The front of a drone's obstacle sensor is an open mouth with an infrared emitter behind it. Design what closes it.

- Mouth: 24.2 mm wide, reaching 4.1 mm above and 4.4 mm below the emitter's axis, with full rounded corners (superellipse of power 3).
- Stops: four rib ends inside, 1.4 mm behind the mouth's edge, about 6.5 mm to each side of the axis.
- Emitter: 3 mm across, 940 nm, its tip 1.8 mm behind the edge.
- It must pass that light, hide the inside from view, and match the round sensor eyes, 5.2 mm across, on the housing's other sides.
- Housing: ABS. Fingers will press on the front.
- One per drone, 200,000 a year.

Polycarbonate can be dyed so that it looks black yet lets 940 nm through, and it does not crack under a thumb. Moulding gives the curved outline and the front detail together.

The plate is 1.2 mm thick. Resting on the ribs, its face lies 0.2 mm inside the mouth's edge, which protects the rim and hides small differences in fit. That also leaves 0.4 mm in front of the emitter. The outline is 0.075 mm smaller than the mouth all round, for a thin line of glue.

To match the other eyes, a ring 6.6 mm outside and 5.2 mm inside stands 0.4 mm proud on the emitter's axis, with a low cone in its middle. All of it draws straight forward, so the mould needs no slides.

CAD program (build123d, mm):

```python
"""Window of the obstacle sensor's turret. Its front faces -y and z is up; the emitter's axis runs along y at x = 0, z = 53.8, and the mouth's edge lies at y = -46.7."""

import math
from bisect import bisect
from itertools import accumulate
from build123d import *

WALL = 1.1
DRAFT = 0.7
GLUE = 0.15
TURRET_MID = 53.8
TURRET_FRONT = -46.7
TURRET = [(-48, -13.1, 13.1, 48.4, 58.9, 3, 3, TURRET_MID), (-36, -14.2, 14.2, 47.7, 59.8, 3, 3, TURRET_MID), (-26, -14.7, 14.7, 47.4, 60.2, 3, 3, TURRET_MID), (-18, -13.4, 13.4, 47.8, 59.6, 3, 3, TURRET_MID), (-11.5, -11, 11, 48.8, 58.4, 3, 3, TURRET_MID)]
EYE_D = 5.2
ALONG_Y = Plane(origin=(0, 0, 0), x_dir=(0, 0, 1), z_dir=(0, 1, 0))  # outlines in z and x


def tan(degrees):
    return math.tan(math.radians(degrees))


def post(at, d, z0, z1, draft=DRAFT, on=Plane.XY):
    """A round boss or hole of diameter d at z0, narrowing by the draft toward z1."""
    base, high = Plane(on.from_local_coords((at[0], at[1], z0)), on.x_dir, on.z_dir * math.copysign(1, z1 - z0)), abs(z1 - z0)
    return Solid.make_cone(d / 2, d / 2 - high * tan(draft), high, base) if draft else Solid.make_cylinder(d / 2, high, base)


def between(rows, x):
    """The row at x, on straight lines through the given ones."""
    a, b = next((a, b) for a, b in zip(rows, rows[1:]) if x <= b[0] or b is rows[-1])
    return tuple(u + (v - u) * (x - a[0]) / (b[0] - a[0]) for u, v in zip(a, b))


def arch(y, x0, x1, mid, high, power):
    """Half a section across y: x0 to x1 wide at height mid, and high above it (below, if negative), with draft."""
    x, half, lean = (x0 + x1) / 2, (x1 - x0) / 2, abs(high) * tan(2)
    turns = [k * math.pi / 200 for k in range(201)]
    rise = [abs(math.sin(t)) ** (2 / power) if 0 < k < 200 else 0 for k, t in enumerate(turns)]
    fine = [Vector(x + (half - lean * r) * math.copysign(abs(math.cos(t)) ** (2 / power), math.cos(t)), y, mid + high * r) for t, r in zip(turns, rise)]
    run = [0, *accumulate((b - a).length for a, b in zip(fine, fine[1:]))]
    spots = [(bisect(run, s := run[-1] * k / 14) - 1, s) for k in range(1, 14)]
    points = [fine[0], *(fine[i] + (fine[i + 1] - fine[i]) * ((s - run[i]) / (run[i + 1] - run[i])) for i, s in spots), fine[-1]]
    ways = [Vector(-lean, 0, way * high).normalized() * (run[-1] / 14) for way in (1, -1)]
    return Wire([Edge.make_spline(points, ways, parameters=list(range(15)), scale=False), Edge.make_line(fine[-1], fine[0])])


def rim_of(row, y, by):
    """The outline of a lofted body's row, set at y and moved inward."""
    _, x0, x1, z0, z1, power, _, mid = row
    return Wire([arch(y, x0 + by, x1 - by, mid, high, power).edges().sort_by(SortBy.LENGTH)[-1] for high in (z1 - mid - by, z0 - mid + by)])


y, mid = TURRET_FRONT + 0.2, TURRET_MID
rim = rim_of(between(TURRET, TURRET_FRONT), y, WALL + GLUE / 2)
with BuildPart() as window:
    add(Solid.extrude(Face(rim), (0, 1.2, 0)))
    add(post((mid, 0), EYE_D + 1.4, y + 0.1, y - 0.4, 10, ALONG_Y))
    add(post((mid, 0), EYE_D, y - 0.5, y, 10, ALONG_Y), mode=Mode.SUBTRACT)
    add(post((mid, 0), EYE_D - 1.2, y + 0.1, y - 0.4, 55, ALONG_Y))

result = window.part
```
